Three servos steer the helicopter's rotor, and each needs a support on the upper deck.

Use the centre of the servo's ear face as datum; the ears press inward, toward the mast. The case is 66 mm wide and 30 mm high, and reaches 10 mm inboard of the ear face. The ears have four M4 clearance holes at 76 × 17 mm. The servo's arm swings in a plane that begins 10.2 mm inboard. The deck's surface lies 25 mm below the datum, with two M4 clearance holes 24 mm left and right, 5 mm inboard of the ear face; their screws come from below and reach 8 mm above the deck.

The arm's link pushes or pulls vertically with up to 900 N, 25 mm inboard of the ear face. The servo must lift out without disturbing the deck. Ninety a year.

The arm leaves 10.2 mm of depth, so the bracket is one upright plate of 10 mm 6061-T6, laser-cut and then tapped. A bent sheet would need gussets in the arm's way.

It is a U, 88 mm wide and 40 mm high, open at the top. The case passes through with 0.4 mm clearance at its sides and below, and the servo can be drawn out once its link and its four screws are undone. Their M4 threads go right through the two posts.

The link's force acts 20 mm from the plate's middle and bends the posts: 900 × 20 = 18 N m, or 9 N m each. A post is 10.6 mm wide, 6.6 mm at a thread, which gives 82 MPa.

The lower bar is 9.6 mm high and takes two M4 threads from below. The foot pries on them with a lever of 5 mm, so each screw carries about 2.3 kN, within an 8.8 screw's reach.

CAD program (FreeCAD, mm):

```python
"""Servo bracket. y points up and z away from the mast; the brief's datum, the centre of the ear face, lies at (0, 0, 10)."""

import math

import FreeCAD as App
import Part
from FreeCAD import Vector

DECK_T = 12
UPPER_DECK_Z = 585
DECK_TOP = UPPER_DECK_Z + DECK_T
SERVO_Z = 622
SERVO_CASE = (66, 30, 56)
SERVO_EARS = (76, 17)
SERVO_FEET = 48
SERVO_BRACKET_T = 10
UP = Vector(0, 0, 1)
LEFT = Vector(0, -1, 0)
SIDES = (-1, 1)


def bore(d, depth, places, way):
    """Cylinders that go into the work from places on a face; way points out of the work."""
    return [Part.makeCylinder(d / 2, depth, place, -way) for place in places]


def outline(corners):
    """A face through corners; a third number is that corner's own radius."""
    points = [Vector(x, y, 0) for x, y, _ in corners]
    arcs = []
    for i, (_, _, r) in enumerate(corners):
        p = points[i]
        a = (points[i - 1] - p).normalize()
        b = (points[(i + 1) % len(points)] - p).normalize()
        half_angle = a.getAngle(b) / 2
        setback = r / math.tan(half_angle)
        middle = p + (a + b).normalize() * (r / math.sin(half_angle) - r)
        arcs.append((p + a * setback, middle, p + b * setback))
    edges = []
    for i, arc in enumerate(arcs):
        edges.append(Part.LineSegment(arcs[i - 1][2], arc[0]).toShape())
        edges.append(Part.Arc(*arc).toShape())
    return Part.Face(Part.Wire(edges))


def grid(x, y, z):
    return [Vector(i * x / 2, j * y / 2, z) for i in SIDES for j in SIDES]


(length, width, _), foot = SERVO_CASE, DECK_TOP - SERVO_Z
half, notch = SERVO_EARS[0] / 2 + 6, length / 2 + 0.4
bracket = outline([
    (-half, foot, 3),
    (half, foot, 3),
    (half, width / 2, 3),
    (notch, width / 2, 1),
    (notch, -width / 2 - 0.4, 1),
    (-notch, -width / 2 - 0.4, 1),
    (-notch, width / 2, 1),
    (-half, width / 2, 3),
]).extrude(UP * SERVO_BRACKET_T)

holes = bore(4, SERVO_BRACKET_T, grid(*SERVO_EARS, SERVO_BRACKET_T), UP)
holes += bore(4, -width / 2 - foot, [Vector(side * SERVO_FEET / 2, foot, SERVO_BRACKET_T / 2) for side in SIDES], LEFT)
for hole in holes:
    bracket = bracket.cut(hole)

result = bracket
Part.show(result)
```
